One side of a tilting barrel needs a pivot that is also the anchor for its lock knob.

Work outward from the barrel's axis. A rubber sleeve, stretched in place, fills everything up to 25.7 mm. A plastic ear stands from 27.4 to 30.7 mm, with an 8.04 mm hole in which your part is fixed and must not turn. A friction washer follows, then a plastic arm from 33 to 42 mm that swings on your part; its bore is 8.15 mm at the tightest. A bought knob with an M5 x 12 stud bears on the arm's outer face at 42. Tightened by hand, it draws ear, washer and arm together with perhaps 500 N.

The part is put in from the barrel's side before the sleeve is there. Movement is slow and by hand, in a dry room. We need 2,000 a year.

The knob pulls outward, so the part needs a head inside the ear. Only 1.7 mm is free between sleeve and ear. The head is therefore 1.5 mm thick and 14 mm across; its face spreads 500 N over 102 mm², about 5 MPa on the plastic.

Next to the head an 8.1 mm knurl bites into the 8.04 mm hole and keeps the pin from turning with the knob. Beyond the ear the pin is 7.95 mm, a running fit in the arm's bore.

It ends at 41 mm, 1 mm short of the arm's outer face, so the knob clamps the arm and not the pin. An M5 thread runs right through, so the 12 mm stud, which reaches in to 30 mm, cannot bottom. The steel left round the thread is 30 mm², stressed by about 17 MPa.

Free-cutting steel turns, knurls and taps cleanly, and zinc keeps it from rusting.

The part in build123d (millimetres):

```python
"""Tilt stud."""

import math
from build123d import *

YOKE_OUT = 42
TILT_HEAD = (14, 1.5, 27.45)
TILT_KNURL = (8.1, 30.6)
TILT_JOURNAL = 7.95
TILT_STUD_END = YOKE_OUT - 1


def sin(angle):
    return math.sin(math.radians(angle))


def tan(angle):
    return math.tan(math.radians(angle))


def sketch_of(edges):
    face = Face(Wire(edges))
    return face if face.normal_at().Z > 0 else Face(Wire([e.reversed() for e in face.outer_wire().order_edges()][::-1]))


def outline(corners):
    """A closed sketch through corners (u, v), or (u, v, radius) where they are round."""
    points, turns = [Vector(c[0], c[1]) for c in corners], []
    for k, (corner, p) in enumerate(zip(corners, points)):
        r = corner[2] if len(corner) > 2 else 0
        a, b = (points[k - 1] - p).normalized(), (points[(k + 1) % len(points)] - p).normalized()
        half = a.get_angle(b) / 2
        turns.append((p + a * (r / tan(half)), p + (a + b).normalized() * (r / sin(half) - r), p + b * (r / tan(half))) if r else (p, None, p))
    edges = []
    for (start, middle, end), following in zip(turns, turns[1:] + turns[:1]):
        if middle is not None:
            edges.append(Edge.make_three_point_arc(start, middle, end))
        if (following[0] - end).length > 1e-6:
            edges.append(Edge.make_line(end, following[0]))
    return sketch_of(edges)


def rod(at, d, axis, start, end, draft=0):
    """A round of diameter d at start, which narrows toward end by the draft."""
    origin = {"x": (start, at[0], at[1]), "y": (at[0], start, at[1]), "z": (at[0], at[1], start)}[axis]
    plane = Plane(origin, z_dir=tuple(math.copysign(1, end - start) * (axis == a) for a in "xyz"))
    length = abs(end - start)
    return Solid.make_cone(d / 2, d / 2 - length * tan(draft), length, plane) if draft else Solid.make_cylinder(d / 2, length, plane)


def lathed(corners, axis="z", at=(0, 0)):
    """The half section (radius, place along the axis) turned about the axis."""
    solid = Solid.revolve(outline(corners).moved(Plane.XZ.location), 360, Axis.Z)
    return solid.moved({"x": Pos(0, *at) * Rot(0, 90, 0), "y": Pos(at[0], 0, at[1]) * Rot(-90, 0, 0), "z": Pos(*at, 0)}[axis])


def holes(places, d, axis, start, end, draft=0):
    add([rod(at, d, axis, start, end, draft) for at in places], mode=Mode.SUBTRACT)


def tilt_pin(end):
    """Knurled into an ear from the inside; z is the distance from the barrel's axis."""
    (head, t, face), (knurl, knurl_end), r = TILT_HEAD, TILT_KNURL, TILT_JOURNAL / 2
    return lathed([(0, face - t), (head / 2, face - t), (head / 2, face), (knurl / 2, face), (knurl / 2, knurl_end), (r, knurl_end + 0.3), (r, end - 0.4), (r - 0.4, end), (0, end)])


with BuildPart() as stud:
    add(tilt_pin(TILT_STUD_END))
    holes([(0, 0)], 5, "z", 0, TILT_STUD_END)

result = stud.part
```
